This rail runs front to back under each side edge of a furnace cabinet's worktop. Sizes in mm are from the cabinet's side plane, its mid-depth and the worktop's underside.
- It ties the front and rear rails, 32 square, whose centre lines are 280 fore and aft.
- Posts 40 square end 32 below the worktop, centred 20 in and 280 fore and aft.
- The worktop's folded aprons come down outside it: inner faces 3 in at the side, and 297 fore and aft.
- A removable side panel of about 3.5 kg has a flange under the rail, with 0.8 of shims between. M4 screws come from below at 180 fore and aft, 13 in.
- It carries the worktop's edge; chamber and generator rest on other members.
- Dry indoor use. Make 80 a year, two for each cabinet.

Little weight rests here, so the neighbours set the section. Box tube of 32 x 32 x 2 mm in S235 fills the height between posts and worktop, and meets the front and rear rails in 45 degree mitres. It is sawn 592 mm long on the outside and 528 inside, then welded.

Centred on the 40 mm posts, its outer face lies 4 mm inside the cabinet's side. That leaves 1 mm to the worktop's apron, which can slip over the frame after welding.

The side panel comes off for service, so its screws need lasting threads. Tapped straight into 2 mm of wall, M4 would have fewer than three turns. Two 6 mm holes in the lower wall take rivet nuts instead. They are countersunk to 7 mm, which lets the nuts' heads lie flush under the shims. The holes are 9 mm from the rail's own outer face, which puts them 13 mm inside the cabinet's side, in line with the panel's screws.

The part in FreeCAD (millimetres):

```python
"""Side rail, about its own middle: x runs along the cabinet's depth, and z is up.

The cabinet's side plane is y = -20, and the worktop's underside z = 16.
"""

import FreeCAD as App
import Part
from FreeCAD import Vector

SIDES = (-1, 1)
RIVET_NUT_D = 6
RIVET_NUT_HEAD = 7
DEPTH = 600
POST = 40
TUBE_WALL = 2
TUBE_R = 3
RAIL, RAIL_INSET = 32, 4
SIDE_SCREW_Y, SIDE_SCREW_IN = 180, 13


def rounded_bar(w, h, length, r):
    """Bar along x, centred on the origin, with its long edges rounded."""
    bar = Part.makeBox(length, w, h, Vector(-length / 2, -w / 2, -h / 2))
    return bar.makeFillet(r, [e for e in bar.Edges if e.BoundBox.XLength > length / 2])


def nut_seat(point, length):
    """Countersunk hole for a rivet nut, going up from a point."""
    r, head = RIVET_NUT_D / 2, RIVET_NUT_HEAD / 2
    sink = head - r
    cone = Part.makeCone(head, r, sink, point)
    hole = Part.makeCylinder(r, length - sink, point + Vector(0, 0, sink))
    return cone.fuse(hole)


def box_tube(w, h, length):
    """Box tube along x, w across and h high; mitres shorten the +y side."""
    outer = rounded_bar(w, h, length + 2, TUBE_R)
    inner = rounded_bar(w - 2 * TUBE_WALL, h - 2 * TUBE_WALL, length + 4, TUBE_R - TUBE_WALL)
    long_x, short_x, y = length / 2 + 1, length / 2 - w - 1, w / 2 + 1
    outline = Part.makePolygon([
        Vector(-long_x, -y, -h),
        Vector(long_x, -y, -h),
        Vector(short_x, y, -h),
        Vector(-short_x, y, -h),
        Vector(-long_x, -y, -h),
    ])
    mitred = Part.Face(outline).extrude(Vector(0, 0, 2 * h))
    return outer.cut(inner).common(mitred)


rail = box_tube(RAIL, RAIL, DEPTH - 2 * RAIL_INSET)
for k in SIDES:
    point = Vector(k * SIDE_SCREW_Y, SIDE_SCREW_IN - POST / 2, -RAIL / 2)
    rail = rail.cut(nut_seat(point, 2 * TUBE_WALL))

result = rail
Part.show(result)
```
